- The front half of a toy hand: it carries the thumb and finger bar and guides the slider that pulls the fingers.
- Coordinates: x from the stem's axis, y = 0 at the joint with the back shell (palm toward -y), z from the handle's grip.
- Screws, 2.6 x 8, from behind at (±7.3, 139), (±18.5, 168), (-22, 222.5), (18, 222.5).
- Wrist tube, 27.2 x 16.8, enters at z = 132 and ends at 160. It has 7.5 holes for the bosses of the first two screws.
- Finger bar, 3.2 thick about y = 0, sits on the last two screws. Knuckles: z = 237.5, x = -32, -12, 8, 28, on necks 10 wide that leave the hand right behind the straps.
- Straps, 6 wide, leave at y = -3.2 and bend forward with the fingers.
- Slider: front face y = -5.6, runners between x = ±5.35 and ±6.85, 1.5 deep, from z = 193 to 217 when released. It moves 15 along z and pushes sideways with up to 89 N.
- Thumb foot: 42 x 24 oval at (25, -15.5, 203.5), leaning 9 degrees to the fingers, held by one more such screw from inside, 4 below the foot's middle.
- 200,000 a year; no fastener visible in front.

Everything but the thumb goes in from behind, so I make an open PP moulding with 1.2 mm walls, drawn straight off the joint plane. The palm is flat at 11 mm deep and swells only where the thumb needs its seat. A rim 1.1 mm high surrounds the thumb's foot, and the floor under its screw is 2.2 mm thick. If the whole rim leaned with the thumb, 9 degrees off the draw, its inner wall at the wrist end would be undercut by 1.1 x sin 9° = 0.17 mm, and its outer wall at the finger end, straight for only 0.3 mm below its rounded edge, by about 0.05 mm. So the outer wall runs along y all round; so little of it is straight that it needs no draft. The inner wall at the wrist end runs along y with 1 degree of draft, which adds 1.1 x tan 10° = 0.19 mm to the thumb's play at the rim's edge, but nothing at the floor. At the finger end the inner wall keeps the thumb's lean, which opens toward the mould: along y it would close in by 0.17 mm and use up the 0.15 mm of play. The rim is thinnest there, 0.8 mm at its top.

Two ribs at x = ±7.5 guide the slider's runners with 0.15 mm of play. A 1 mm rib would bend under 89 N, so six braces, 12 mm long, back each one. Braces of 3 mm would be too short: toward the thumb the floor lies about 7 mm in front of the runner, and 89 N x 7 mm = 620 N mm on one brace with its 8 mm of rib (section modulus 3 mm³) makes about 200 MPa, where PP yields near 30. 12 mm gives 37 mm³. The floor falls away under so long a brace, to about 10 mm in front of the runner at the brace's middle, so it carries 89 N x 10 mm = 890 N mm, which makes about 24 MPa. The braces end 3 mm short of the thumb screw's head. Their tops lie 0.75 mm in front of the slider's face, because the slider can tip within its play and bring its arms about 0.6 mm closer.

The finger bar lies on fins round two tall bosses, whose tops pass through it to y = 1.6. Screwing on the back shell clamps it there.

At the top edge, four slots 12 mm wide let out the straps and, behind them, the finger bar's necks. Their front edges slope at 30 degrees, which gives each strap a bevel to bend over. The tube is held in two openings, each 0.05 mm a side under its size, and two finned bosses through its holes keep it from pulling out.

The part in CadQuery (millimetres):

```python
"""Palm shell."""

import math
import cadquery as cq

FRONT, REAR = -1, 1
WALL, DRAFT, EDGE = 1.2, 1, 2.5  # wall, draft in degrees, radius of the outer edges
LIP, LIP_HIGH = 0.5, 1  # locating lip of the front shells
RIB, PLAY = 1, 0.25  # inner ribs; running play a side
LEAD = 0.3  # lead-in chamfers
BEYOND = 25  # further from the parting than any shell reaches
SCREW_D = 2.6
PILOT_D = 2.1
CLEAR_D = 2.9
BOSS_D = 5.5
COLUMN_D = 7.3
CUFF_R = 0.8  # end of the wrist
STROKE, OVERTRAVEL = 13, 2  # the index finger meets the thumb; the rest of the way to the stop takes up 1.2 of play and stretches the drive into a pinch of 2 N
TRAVEL = STROKE + OVERTRAVEL
TUBE_WIDE = 27.2
TUBE_DEEP = 16.8
TUBE_R = 2
TUBE_PINCH = 0.05
TUBE_Z, TUBE_LONG, TUBE_HOLE_D, TUBE_HOLE_X = 109.5, 50.5, 7.5, 7.3
WRIST_SCREWS = [(s * TUBE_HOLE_X, 139) for s in (-1, 1)]
WRIST_WIDE, WRIST_DEEP, WRIST_Z = 30.6, 20, 132
PALM_Z, PALM_TOP = 157.5, 233.5
PALM_OUTLINE = [(-42.5, PALM_TOP, 3), (-42.5, 194.5, 25), (-23, PALM_Z, 8), (23, PALM_Z, 8), (45, 198, 28), (39, 221, 20), (39, PALM_TOP, 3)]  # x, z, radius
PALM_DEEP = 11  # from the parting
HEEL_SCREWS = [(-18.5, 168), (18.5, 168)]
THUMB_X, THUMB_Z, THUMB_SEAT, THUMB_LEAN = 25, 203.5, 15.5, 9  # the seat's middle
THUMB_ROWS = [(0, -21, 21, 12), (4, -20.2, 20.9, 11.8), (8, -17.8, 20.7, 11.5), (12, -13.9, 20.5, 11.1), (16, -9.2, 20.3, 10.6), (20, -4.5, 20.1, 10), (24, -0.6, 19.8, 9.3)]  # height, lower and upper edge, half width
THUMB_SCREW_AT = -4
THUMB_PAD_D, THUMB_PAD = 18, 2.2  # the palm is thicker round the thumb's screw
THUMB_FULL = 0.7  # how much squarer than an ellipse a long section is
RIM, RIM_HIGH, SEAT_SUNK, SEAT_PLAY = 1.2, 1.1, 0.2, 0.15
BALL_SPREAD, BALL_HEEL = 0.9, 0.6  # the ball fades into the palm over this share of the seat's radius, and that much more at the heel
FINGER_PITCH = 20
FINGER_X = -2
FINGERS = {"little": (23, 26), "ring": (31, 30), "middle": (36, 30), "index": (31, 30)}  # first and middle segment, axis to axis
STRAP_OFFSET = 3.2
EYE_THICK = 1.2
SLOT_WIDE, SLOT_FRONT, SLOT_SLOPE = 12, 5.3, 30  # the edge of the palm that each strap bends over
BAR_THICK = 3.2
BAR_BACK = BAR_THICK / 2
BAR_SCREWS = [(FINGER_X + s * FINGER_PITCH, 222.5) for s in (-1, 1)]
SPRING_FITTED = 32
SPRING_Z = TUBE_Z + TUBE_LONG
FLANGE_Z = SPRING_Z + SPRING_FITTED
SLIDER_THICK = 1.8
SLIDER_TOP = 218
RAIL_X = 7.5
WAY_Z, BRACES, BRACE_LONG = FLANGE_Z - TRAVEL - 1, 6, 12  # ribs of the shells that guide the slider
SLIDER_FACE = -STRAP_OFFSET - EYE_THICK / 2  # that the eyes lie on
SLIDER_Y = SLIDER_FACE - SLIDER_THICK
FINGER_XS = [FINGER_X + (k - 1.5) * FINGER_PITCH for k in range(len(FINGERS))]
THUMB_PLANE = cq.Plane(
    origin=(THUMB_X, -THUMB_SEAT, THUMB_Z),
    xDir=(1, 0, 0),
    normal=(0, -math.cos(math.radians(THUMB_LEAN)), math.sin(math.radians(THUMB_LEAN))),
)


def tan(degrees):
    return math.tan(math.radians(degrees))


def rounded_polygon(corners):
    """A wire through corners (x, y, radius)."""
    face = cq.Face.makeFromWires(cq.Wire.makePolygon([cq.Vector(x, y, 0) for x, y, _ in corners], close=True))
    for x, y, radius in corners:
        if radius:
            corner = min(face.Vertices(), key=lambda v: math.hypot(v.X - x, v.Y - y))
            face = face.fillet2D(radius, [corner])
    return face.outerWire()


def mirrored(corners):
    """The corners of a right half, followed by those of the left one."""
    return corners + [(-x, *rest) for x, *rest in reversed(corners)]


def slab(wide, z0, z1, x=0, side=FRONT, deep=BEYOND, y=0, angle=DRAFT):
    """A rectangle from z0 to z1, drawn from y toward that side with draft."""
    high, inset = z1 - z0, deep * tan(angle)
    plane = cq.Plane(origin=(x, y, (z0 + z1) / 2), xDir=(side, 0, 0), normal=(0, 0, 1))
    return cq.Workplane(plane).wedge(
        wide, deep, high, inset, inset, wide - inset, high - inset, centered=(True, False, True)
    )


def post(diameter, places, y=0, deep=BEYOND, angle=DRAFT):
    """Round posts at places (x, z) that have this diameter at y and widen toward the front."""
    cone = cq.Solid.makeCone(diameter / 2, diameter / 2 + deep * tan(angle), deep)
    return (
        cq.Workplane("XZ", origin=(0, y, 0))
        .pushPoints(places)
        .eachpoint(lambda loc: cone.moved(loc), True)
        .combine()
    )


def bosses(places, y=0):
    """Screw bosses of a front shell, from y to its floor."""
    return post(BOSS_D, places, y).edges(">Y").chamfer(LEAD)


def rib(wide, z0, z1, x, y=0):
    """A rib that has this size at y and thickens toward the floor."""
    return slab(wide, z0, z1, x, y=y, angle=-DRAFT / 2)


def gussets(places, y=0, span=TUBE_HOLE_D - 0.1):
    """Four fins round each front boss, which centre or carry what sits on it."""
    return [rib(wide, z - high / 2, z + high / 2, x, y) for x, z in places for wide, high in ((span, RIB), (RIB, span))]


def pilots(places, floor, y=0):
    """Pilot holes with a lead-in, cored from y down to the floor."""
    return post(PILOT_D, places, y, floor + y, -DRAFT / 2).union(post(SCREW_D, places, y, 2 * LEAD, -30))


def tube_section(inset=0):
    """The corners of the wrist tube's right half; its sides have the shells' draft."""
    wide, deep = TUBE_WIDE / 2 - inset, TUBE_DEEP / 2 - inset
    return [(wide - deep * tan(DRAFT), -deep, TUBE_R - inset), (wide, 0, 0), (wide - deep * tan(DRAFT), deep, TUBE_R - inset)]


def tube_mouth(z0, z1):
    """The opening in a wall or rib that cradles the wrist tube."""
    section = cq.Sketch().face(rounded_polygon(mirrored(tube_section(TUBE_PINCH))))
    return cq.Workplane("XY", origin=(0, 0, z0)).placeSketch(section).extrude(z1 - z0)


def hand_depth(x, z):
    """How far the hand's face lies from the parting: a flat palm that swells to the thumb's seat."""
    _, _, seat_long, seat_wide = THUMB_ROWS[0]
    out = math.hypot((x - THUMB_X) / (seat_wide + RIM), (z - THUMB_Z) / (seat_long + RIM)) - 1
    t = min(max(1 - out / (BALL_SPREAD + BALL_HEEL * (THUMB_Z - z) / (THUMB_Z - PALM_Z)), 0), 1)
    return PALM_DEEP + (THUMB_SEAT + SEAT_SUNK - PALM_DEEP - (z - THUMB_Z) * tan(THUMB_LEAN)) * t**3 * (10 - 15 * t + 6 * t * t)


def relief(inset):
    """A block whose face is the hand's, lofted through sections across it."""
    xs, zs = list(range(-48, 49, 4)), range(int(PALM_Z) - 2, int(PALM_TOP) + 6, 4)
    sections = []
    for z in zs:
        crest = [(x, inset - hand_depth(x, z)) for x in xs]
        section = (
            cq.Workplane("XY", origin=(0, 0, z))
            .spline(crest, parameters=xs)
            .lineTo(xs[-1], 1)
            .lineTo(xs[0], 1)
            .close()
        )
        sections.append(section.val())
    return cq.Workplane(obj=cq.Solid.makeLoft(sections))


def palm_plan(inset):
    outline = rounded_polygon(PALM_OUTLINE)
    return cq.Sketch().face(outline.offset2D(-inset)[0] if inset else outline)


def lip_block(inset):
    """The plan of the whole hand, as high as the lip."""
    palm = cq.Workplane("XZ").placeSketch(palm_plan(inset)).extrude(-LIP_HIGH)
    return palm.union(slab(WRIST_WIDE - 2 * inset, WRIST_Z + inset, PALM_Z + 2 * EDGE, side=REAR, deep=LIP_HIGH, angle=0))


def hand_body(inset=0):
    """The front half of the hand as a solid, inset from its outer faces."""
    # Outside, the wrist runs into the palm; inside, it ends at the wall that is the wrist tube's upper cradle
    wrist_top = PALM_Z if inset >= WALL else PALM_Z + 2 * EDGE
    wrist = slab(WRIST_WIDE - 2 * inset, WRIST_Z + inset, wrist_top, deep=WRIST_DEEP / 2 - inset)
    wrist = wrist.faces("<Y").edges("|Z").fillet(EDGE - inset)
    if not inset:
        wrist = wrist.faces("<Z").edges("not >Y").fillet(CUFF_R)
    return (
        cq.Workplane("XZ")
        .placeSketch(palm_plan(inset))
        .extrude(BEYOND, taper=DRAFT)
        .intersect(relief(inset))
        .faces("<Y")
        .edges()
        .fillet(EDGE - inset)
        .union(wrist)
    )


def hand_openings():
    """Four slots for the straps; the cradles for the wrist tube."""
    slope = math.radians(SLOT_SLOPE)
    edge = cq.Plane(origin=(0, -SLOT_FRONT, PALM_TOP), xDir=(1, 0, 0), normal=(0, math.cos(slope), math.sin(slope)))
    behind = cq.Workplane(edge).rect(8 * BEYOND, 8 * BEYOND).extrude(BEYOND)
    openings = [tube_mouth(WRIST_Z - 1, WRIST_Z + WALL + 0.5), tube_mouth(PALM_Z - 1, SPRING_Z)]
    for x in FINGER_XS:
        slot = slab(SLOT_WIDE, PALM_TOP - 2 * WALL, PALM_TOP + 1, x, FRONT, 2 * SLOT_FRONT)
        slot = slot.union(slab(SLOT_WIDE, PALM_TOP - 2 * WALL, PALM_TOP + 1, x, REAR, 2 * LIP_HIGH))
        openings.append(slot.intersect(behind))
    return openings


def hand_shell(inside):
    """The hand's front shell; inside are the bosses that stand in the room."""
    ways = [rib(RIB, WAY_Z, SLIDER_TOP, s * RAIL_X, SLIDER_Y - PLAY) for s in (-1, 1)]  # the slider runs between these
    room = hand_body(WALL)
    for part in [*ways, *inside]:
        room = room.cut(part)
    lip = lip_block(WALL - LIP).cut(lip_block(WALL))
    shell = hand_body().cut(room).union(lip)
    for opening in hand_openings():
        shell = shell.cut(opening)
    return shell


def oval(low, top, half, high):
    """A section of the thumb, so high above its foot: round at the tip."""
    long = (top - low) / 2
    power = 2 + THUMB_FULL * (long / half - 1)
    turns = [math.radians(angle) for angle in range(0, 360, 15)]
    radii = [(abs(math.cos(t)) ** power + abs(math.sin(t)) ** power) ** (-1 / power) for t in turns]
    points = [(half * r * math.sin(t), low + long - long * r * math.cos(t)) for t, r in zip(turns, radii)]
    return (
        cq.Workplane(THUMB_PLANE)
        .workplane(offset=high)
        .spline(points, periodic=True, parameters=list(range(len(turns) + 1)), makeWire=True)
        .val()
    )


def way_braces():
    # They take the slider's side thrust when an outer finger meets something first; their tops clear its arms when it tips within its play
    pitch = (SLIDER_TOP - WAY_Z - 2 * RIB) / (BRACES - 1)
    heights = [WAY_Z + RIB / 2 + k * pitch for k in range(BRACES)]
    return [rib(BRACE_LONG, z, z + RIB, s * (RAIL_X + BRACE_LONG / 2), SLIDER_Y - 3 * PLAY) for z in heights for s in (-1, 1)]


# the knuckle bar lies on the fins of two tall bosses
bar_bosses = bosses(BAR_SCREWS, BAR_BACK)
bar_gussets = gussets(BAR_SCREWS, -BAR_BACK, COLUMN_D)
boss_tops = bar_bosses.intersect(
    cq.Workplane("XZ").pushPoints(BAR_SCREWS).rect(2 * COLUMN_D, 2 * COLUMN_D).extrude(-BEYOND)
)

_, foot_low, foot_top, foot_half = THUMB_ROWS[0]
rim_outline = oval(foot_low - RIM, foot_top + RIM, foot_half + RIM, -WALL / 2)
rim = cq.Workplane(
    obj=cq.Solid.extrudeLinear(rim_outline, [], cq.Vector(0, FRONT * (WALL / 2 + RIM_HIGH), 0))
)  # along the mould's draw, not the thumb's lean
rim = rim.faces("<Y").edges().fillet(RIM / 2)

# the pocket for the thumb's foot; above the foot, it has opened far enough to draw along y
pocket = cq.Solid.makeLoft(
    [
        oval(
            foot_low - SEAT_PLAY - high * tan(THUMB_LEAN + DRAFT),
            foot_top + SEAT_PLAY,
            foot_half + SEAT_PLAY + high * tan(2 * DRAFT),
            high,
        )
        for high in (0, 2 * RIM_HIGH)
    ],
    True,
)

# the face inside the palm that the thumb's screw bears on
screw_at = THUMB_PLANE.toWorldCoords((0, THUMB_SCREW_AT, -THUMB_PAD))
thumb_pad = cq.Solid.makeCone(
    THUMB_PAD_D / 2, THUMB_PAD_D / 2 + WALL, THUMB_PAD - WALL / 2, screw_at, THUMB_PLANE.zDir
)
thumb_screw_hole = (
    cq.Workplane("XZ", origin=(screw_at.x, screw_at.y + WALL, screw_at.z + THUMB_PAD * tan(THUMB_LEAN) / 2))
    .circle((CLEAR_D + 0.3) / 2)
    .extrude(4 * WALL)
)

shell = (
    hand_shell([bosses(HEEL_SCREWS + WRIST_SCREWS), *gussets(WRIST_SCREWS), bar_bosses, *bar_gussets, *way_braces()])
    .union(boss_tops)
    .union(rim)
    .cut(cq.Workplane(obj=pocket))
    .union(cq.Workplane(obj=thumb_pad))
    .cut(thumb_screw_hole)
)
for x, z in HEEL_SCREWS:
    shell = shell.cut(pilots([(x, z)], hand_depth(x, z - PILOT_D) - WALL))
shell = shell.cut(pilots(WRIST_SCREWS, WRIST_DEEP / 2 - WALL)).cut(pilots(BAR_SCREWS, PALM_DEEP - WALL, BAR_BACK))

result = shell
```
